A weed gripper has three flat jaws, 4 mm thick, spaced 120° round a vertical axis, and each needs two sideways fingers that herd a stem to the middle. With the axis as datum and the gripper shut, a jaw's edge stands 0.35 mm out, and each finger sits in a level slot 3.15 mm high whose floor is 14 mm out. Up to 8.5 mm from the axis the slot's mouth is 4.2 mm high, to let the next jaw's finger in. One finger points to each side, at two heights, and fingers of the same hand on the three jaws share a height, so they must nest when shut. The jaws open by swinging 28° outward on level pivots above, and their fingers tilt with them. Fully open, the finger's root is 25 to 28 mm from the axis, and the gap to the next jaw's finger should nearly close. A stem caught at the end pushes outward with up to 60 N. The fingers enter gritty soil; 120 are needed a year.

Grit wears the edges, so the tine is 420 stainless. It is laser-cut from 3 mm sheet, which slides into the 3.15 mm slot, and tumbled so that a stem glides along it. It is TIG welded to the jaw and hardened together with it.

The finger is 34 mm long and leans 15° inward, so closing the jaws drives a stem toward the root and the axis. At full opening that length brings neighbouring fingers to within about a millimetre of crossing, seen from above. The root's other edge is cut at 15° too, parallel to the next jaw's finger, so that the three nest when shut.

The width grows from 3.5 mm at the tip to 6 mm near the jaw. There 60 N on a 28 mm lever gives 60 × 28 / (3 × 6² / 6) = 93 MPa while the finger is level. A fully open jaw tilts it by 28°, so that part of the load bends it across its 3 mm thickness, where the section modulus is 6 × 3² / 6 = 9 mm³ instead of 18. Together that is 60 × 28 × (cos 28° / 18 + sin 28° / 9) = 170 MPa, which is still low for hardened steel. A 5 mm heel lies along the jaw's side and gives the weld some length.

The model, in build123d:

```python
"""Jaw tine. About the gripper's vertical axis, its jaw along +x. Two make a V on each jaw; they cross the neighbours' tines, fence the opening and sweep a stem to the middle."""

import math
from build123d import *

JAW_T = 4
JAW_TIP_R = 0.35
TINE_T = 3
TINE_L = 34
TINE_SWEEP = 15
TINE_SEAT = (14, 3.15)


def sin(angle):
    return math.sin(math.radians(angle))


def cos(angle):
    return math.cos(math.radians(angle))


def tan(angle):
    return math.tan(math.radians(angle))


def outline(corners):
    """A sketch through corners (x, y) or (x, y, radius)."""
    points = [c[:2] for c in corners]
    clockwise = sum(a[0] * b[1] - a[1] * b[0] for a, b in zip(points, points[1:] + points[:1])) < 0
    with BuildSketch(mode=Mode.PRIVATE) as shape:
        Polygon(*(points[::-1] if clockwise else points), align=None)
        for x, y, radius in (c for c in corners if len(c) == 3):
            fillet(shape.vertices().sort_by_distance((x, y, 0))[0], radius)
    return shape.sketch


def prism(corners, start, end, plane=Plane.XY):
    """An outline on a plane, extruded along the plane's normal from start to end."""
    sketch = outline(corners)
    with BuildPart(mode=Mode.PRIVATE) as body:
        extrude(plane.offset(start) * sketch, amount=end - start, dir=plane.z_dir)
    return body.part


along, across, h, seat = Vector(-sin(TINE_SWEEP), cos(TINE_SWEEP)), Vector(cos(TINE_SWEEP), sin(TINE_SWEEP)), JAW_T / 2, TINE_SEAT[0]
root = Vector(2 * JAW_TIP_R, 0)
tip, back = root + along * TINE_L, root + along * TINE_L + across * 3.5

result = prism([(root.X, 0), (tip.X, tip.Y, 1), (back.X, back.Y, 1.5), (5, 7, 5), (seat + 5, h + 3.5, 1.5), (seat + 5, h), (seat, h), (seat, -h), (root.X + h / tan(TINE_SWEEP), -h)], 0, TINE_T)
```
